This gear joins the first and second reductions of a servo. Heights are from the lower of two thrust faces, which are 11.2 mm apart.
- It turns on a fixed, hardened 3 mm pin, with 0.2 mm of end float in all.
- It carries a wheel 3 mm wide with a 5 mm bore, from 8.1 to 11.1 mm, pressed on and left at 30 HRC. Pressing can close a bore beneath by up to 0.04 mm.
- It drives a 54-tooth wheel: module 0.5, 20°, shift −0.35, 16.5 mm away, face from 4.6 to 7.6 mm.
- Below 4.1 mm another wheel's teeth pass 5.2 mm from the axis.
- Peak 0.36 N·m, up to 1,570 rpm, greased.
- Yearly need: 3,000.

One piece does three jobs: it is a gear, a seat for the wheel and its own spacer. The centre distance leaves 12 teeth, shifted +0.35. They are 4.5 mm wide, so they overlap the driven wheel on both sides whatever the end float.

Above them stands a knurled 5.02 mm spigot, 3 mm long, for the wheel. Below, a 4.6 mm hub fills the remaining 3.5 mm down to the thrust face, so no loose spacer is needed, and it stays well inside the passing teeth. The total is 11 mm, which leaves the 0.2 mm of float.

The teeth carry 120 N on a 6 mm pitch circle, the knurl has to cut steel and the bore runs on a hard pin. I therefore use 16MnCr5, turned, hobbed, case-hardened and ground in the bore. The bore is 3.04 mm, and 3.08 mm under the wheel, where the press closes it. About 1 mm of steel remains under the tooth roots.

The model, in CadQuery:

```python
"""First pinion, the same way up as in the brief. Z = 0 is the lower end of the teeth, 3.6 mm above the lower thrust face when the float is shared equally."""

import math
import cadquery as cq


def polar(radius, angle):
    return radius * math.cos(math.radians(angle)), radius * math.sin(math.radians(angle))


STAGE_2 = (0.5, 12, 54)
PRESSURE_ANGLE = 20
SHIFT = 0.35  # plus on pinions, minus on wheels
BACKLASH = 0.025  # off each gear's tooth
FINE_WHEEL_W = 3
SMALL_PINION_W = 4.5
FINE_SEAT_D = 5
SEAT_PRESS = 0.02  # over the bore; the seats' straight knurls rise 0.1 more and bite into it, and are drawn plain
SMALL_PIN_D = 3
PIN_PLAY = 0.04  # in the pinions' bores
BORE_CLOSURE = 0.04  # the most that pressing a wheel on takes from the bore, which is ground so much wider under it
END_FLOAT = 0.1  # at each end of each axis, between machined faces
HUB_D = 4.6  # the hub makes the pinion up to the length between the thrust faces, less the float
LEAD_IN = 0.3
UPPER_H, LOWER_H = 7.5, 8.5
WALL = 2
THRUST_H = 0.4  # the thrust faces stand so far in from the case's walls
SHAFT_OUT = 30
SEAM_Z = SHAFT_OUT + LOWER_H
TOP_Z = SEAM_Z + UPPER_H
FLOOR_Z, CEILING_Z = SHAFT_OUT + WALL + THRUST_H, TOP_Z - WALL - THRUST_H
GEARS_LOW_Z, GEARS_HIGH_Z = FLOOR_Z + END_FLOAT, CEILING_Z - END_FLOAT
HUB_L = GEARS_HIGH_Z - GEARS_LOW_Z - SMALL_PINION_W - FINE_WHEEL_W


def turned(*points):
    """A solid of revolution about Z through (radius, z) points."""
    return cq.Workplane("XZ").polyline(points).close().revolve(360, (0, 0, 0), (0, 1, 0))


def bore(d, start, end):
    """The room of a hole along Z, with a lead-in at its starting mouth."""
    way, r = math.copysign(1, end - start), d / 2
    return turned((0, start), (r + LEAD_IN, start), (r, start + way * LEAD_IN), (r, end), (0, end))


def pinion_of(stage):
    return stage[0], stage[1], SHIFT


def tip_diameter(module, teeth, shift):
    return module * (teeth + 2 + 2 * shift)


def toothed(module, teeth, shift):
    """An involute outline with round roots and a tooth on +X."""
    alpha, pitch = math.radians(PRESSURE_ANGLE), 360 / teeth
    base, tip = module * teeth / 2 * math.cos(alpha), tip_diameter(module, teeth, shift) / 2
    root = tip - 2.25 * module
    foot = root + 0.22 * module
    start = max(base, foot)

    def half_angle(r):
        roll = math.acos(min(base / r, 1))
        return math.degrees((math.pi / 2 + 2 * shift * math.tan(alpha) - BACKLASH / module) / teeth + math.tan(alpha) - alpha - math.tan(roll) + roll)

    radii = [start + (tip - start) * (k / 5) ** 1.5 for k in range(6)]
    outline = cq.Workplane("XY").moveTo(*polar(foot, -half_angle(start)))
    for middle in (k * pitch for k in range(teeth)):
        rising = [polar(r, middle - half_angle(r)) for r in radii]
        falling = [polar(r, middle + half_angle(r)) for r in reversed(radii)]
        if foot < start:
            outline = outline.lineTo(*rising[0])
        outline = (
            outline.spline(rising[1:], includeCurrent=True)
            .threePointArc(polar(tip, middle), falling[0])
            .spline(falling[1:], includeCurrent=True)
        )
        if foot < start:
            outline = outline.lineTo(*polar(foot, middle + half_angle(start)))
        outline = outline.threePointArc(polar(root, middle + pitch / 2), polar(foot, middle + pitch - half_angle(start)))
    return outline.close()


gear = pinion_of(STAGE_2)
width = SMALL_PINION_W
seat = FINE_SEAT_D
seat_length = FINE_WHEEL_W
pin = SMALL_PIN_D
hub_below = HUB_L

r, end = (seat + SEAT_PRESS) / 2, width + seat_length
result = (
    toothed(*gear)
    .extrude(width)
    .union(turned((0, width), (r, width), (r, end - LEAD_IN), (r - LEAD_IN, end), (0, end)))
    .union(cq.Workplane("XY").circle(HUB_D / 2).extrude(-hub_below))
    .cut(bore(pin + PIN_PLAY, -hub_below, width))
    .cut(bore(pin + PIN_PLAY + BORE_CLOSURE, end, width))
)
```
